- Carries a safety scanner at a forklift's tail. Datum: middle x 0, tail y 0, ground z 0, in mm.
- The scanner weighs 1.2 kg and hangs upside down. Its housing is 65 high, and the scanning head reaches 57 further down. Four M6 threads sit at x ±32 and y 72 ±14.
- It looks out below the tail door, whose edge is at z 100, and must pass over plates 36 high.
- Floors 25 thick on both sides, underside z 100, have an M8 thread each at x ±305, y 75.
- Between them is an open well with walls at x ±255, whose lower edges are at z 100.
- The drive unit turns in the well and, at the scanner's height, reaches back to y 122.
- The door's inner face is an arc of radius 1,552 about y 1,560.
- Allow for shocks of 10 g. 60 a year.

Hung from the floors at z 100, a scanner 122 high would reach below the ground. It has to go up into the well. A strip of 6 mm S235, laser-cut and bent into a hat, lifts its seat to z 165. The housing then ends level with the door's edge, the head looks out below it, and the lowest point is at z 43, above the 36 mm plates.

The legs stand 400 apart inside, which leaves 49 to each wall of the well. The flanges run out under the floors to one M8 screw a side.

The strip is 56 wide, from y 44 to 100. That clears the drive unit by 22 and, seen from above, the door by just under 2 at the flanges' ends.

At 10 g the scanner and the 2.1 kg strip bend it with about 32 N m at the scanner's holes. Taken as a plain beam between its screws, it sees some 125 MPa, about half the yield strength.

The model, in FreeCAD:

```python
"""Scanner bridge."""

import math

import FreeCAD as App
import Part
from FreeCAD import Vector

tail_low = 100
scanner_holes = [(x, y) for x in (-32, 32) for y in (-14, 14)]
tail_scanner_z = 165
hat_t, hat_y, hat_w, hat_x, hat_screw = 6, 72, 56, 200, (305, 75)
CLEAR = {3: 3.4, 4: 4.5, 5: 5.5, 6: 6.6, 8: 9, 10: 11, 12: 13.5, 16: 17.5, 20: 22}
SIDES = (1, -1)


def outline(*corners):
    """A closed outline through corners (x, y) or (x, y, radius)."""
    points = [Vector(x, y, 0) for x, y, *radius in corners]
    bends = []
    for k, (x, y, *radius) in enumerate(corners):
        point = points[k]
        if radius:
            r = radius[0]
            before = (points[k - 1] - point).normalize()
            after = (points[(k + 1) % len(points)] - point).normalize()
            half = before.getAngle(after) / 2
            reach = r / math.tan(half)
            middle = point + (before + after).normalize() * (r / math.sin(half) - r)
            bends.append((point + before * reach, middle, point + after * reach))
        else:
            bends.append((point,))
    edges = []
    for k, bend in enumerate(bends):
        if len(bend) == 3:
            edges.append(Part.Arc(*bend).toShape())
        edges.append(Part.LineSegment(bend[-1], bends[(k + 1) % len(bends)][0]).toShape())
    return Part.Face(Part.Wire(edges))


def strip(t, *path):
    """The section of a bent sheet that lies to the left of path; a corner's third number is its inside radius."""
    points, near, far = [Vector(p[0], p[1], 0) for p in path], [], []
    for k, point in enumerate(points):
        before = (point - points[k - 1] if k else points[1] - point).normalize()
        after = (points[k + 1] - point).normalize() if k + 1 < len(points) else before
        other = point + Vector(0, 0, 1).cross(before + after) * (t / (1 + before.dot(after)))
        left = before.cross(after).z > 0
        near.append((point.x, point.y, *[r + t * left for r in path[k][2:]]))
        far.append((other.x, other.y, *[r + t * (not left) for r in path[k][2:]]))
    return outline(*near, *reversed(far))


def bored(shape, d, depth, places):
    """Plain holes against each place's z."""
    return shape.cut([Part.makeCylinder(d / 2, depth, place - Vector(0, 0, depth)) for place in places])


def on(place, points, z=0):
    """Places for screws whose heads bear on the plane z of place and stand above it."""
    return [place + Vector(x, y, z) for x, y in points]


low, top = tail_low - hat_t, tail_scanner_z
right = [(hat_x, top, 8), (hat_x, low, 8), (hat_screw[0] + 20, low)]
section = strip(hat_t, *[(-x, *rest) for x, *rest in reversed(right)], *right)
section.rotate(Vector(0, 0, 0), Vector(1, 0, 0), 90)
section.translate(Vector(0, hat_y - hat_w / 2, 0))
part = section.extrude(Vector(0, hat_w, 0))
part = bored(part, CLEAR[6], hat_t, on(Vector(0, hat_y, 0), scanner_holes, top + hat_t))
part = bored(part, CLEAR[8], hat_t, [Vector(s * hat_screw[0], hat_screw[1], tail_low) for s in SIDES])

result = part
Part.show(result)
```
